Please design a holder for two position switches on the outside of an air cylinder. The switches are the usual T-slot kind, 5 mm wide, and the user slides them to suit.

The cylinder is 60 mm outside and 87 mm long, with a wall only 5 mm thick. Measured from its lower edge, the piston's magnet travels from 32.5 to 57.5 mm. Two M2.5 tapped holes wait at 14.3 and 73.7 mm on one line along the wall, which is down to 3.8 mm at the upper one; the screws are 6 mm long with heads 4.7 mm across and 1.4 mm high. An air port and a spanner flat lie to either side, so stay within 14 mm of width. Nothing may stand further than 45 mm from the cylinder's axis. It gets washed with warm water and mild detergent. We need 500 a year.

The section is the same all along, so I extrude it in 6063-T6, saw it to length and anodise it. A year's supply is only 34 m of profile.

Its base is hollowed to the cylinder's 30 mm radius, so it seats without rocking. It is 10 mm wide and stands 9.5 mm off the wall, which puts its corners 39.8 mm from the axis. The slot has a 5.3 mm mouth and is 6.5 mm wide inside, under lips 1.2 mm thick.

At 67 mm long it reaches past both screws and covers the magnet's whole travel. The screws go through the slot's floor. Counterbores 1.9 mm deep sink the 1.4 mm heads, so a switch slides over them. The 2.4 mm left underneath lets 3.6 mm of each screw reach into the wall, 0.2 mm short of coming through at the upper hole.

The part in FreeCAD (millimetres):

```python
"""Sensor rail: x outward from the cylinder's wall, heights from the rail's middle.

The middle sits 44 mm above the cylinder's lower edge.
"""

from math import sqrt

import FreeCAD as App
import Part
from FreeCAD import Vector

EDGE = 0.5
BODY_D = 60
VENT_Z = 73.7
RAIL_L, RAIL_W, RAIL_H, RAIL_Z = 67, 10, 9.5, 44
TSLOT_MOUTH, TSLOT_W, TSLOT_LIP, TSLOT_DEPTH = 5.3, 6.5, 1.2, 5.2  # for T-slot cylinder switches 5 mm wide
RAIL_HOLE_D, RAIL_CBORE_D, RAIL_CBORE_DEPTH = 2.9, 5, 1.9
RAIL_SCREW_Z = (RAIL_Z - VENT_Z, VENT_Z - RAIL_Z)  # the two tapped holes, from the rail's middle
TSLOT_FLOOR = RAIL_H - TSLOT_DEPTH


def round_long_edges(shape):
    """Round the edges that run the full length of the rail."""
    edges = [e for e in shape.Edges if abs(e.Length - RAIL_L) < 1e-6]
    return shape.makeFillet(EDGE, edges)


def rail_blank():
    """The rail without its slot, hollowed at the back to sit on the cylinder's wall."""
    y, z = RAIL_W / 2, -RAIL_L / 2
    x = sqrt((BODY_D / 2) ** 2 - y ** 2) - BODY_D / 2  # where the wall meets the rail's sides
    wall = Part.Arc(Vector(x, -y, z), Vector(0, 0, z), Vector(x, y, z)).toShape()
    sides = Part.makePolygon([
        Vector(x, y, z),
        Vector(RAIL_H, y, z),
        Vector(RAIL_H, -y, z),
        Vector(x, -y, z),
    ])
    section = Part.Face(Part.Wire([wall] + sides.Edges))
    return round_long_edges(section.extrude(Vector(0, 0, RAIL_L)))


def t_slot():
    slot = Part.makeBox(TSLOT_DEPTH - TSLOT_LIP, TSLOT_W, RAIL_L,
                        Vector(TSLOT_FLOOR, -TSLOT_W / 2, -RAIL_L / 2))
    mouth = Part.makeBox(TSLOT_DEPTH, TSLOT_MOUTH, RAIL_L,
                         Vector(TSLOT_FLOOR, -TSLOT_MOUTH / 2, -RAIL_L / 2))
    return round_long_edges(slot).fuse(mouth).removeSplitter()


rail = rail_blank().cut(t_slot())
for z in RAIL_SCREW_Z:
    top = Vector(TSLOT_FLOOR, 0, z)
    inward = Vector(-1, 0, 0)
    rail = rail.cut(Part.makeCylinder(RAIL_CBORE_D / 2, RAIL_CBORE_DEPTH, top, inward))
    rail = rail.cut(Part.makeCylinder(RAIL_HOLE_D / 2, RAIL_H, top, inward))

result = rail.removeSplitter()
Part.show(result)
```
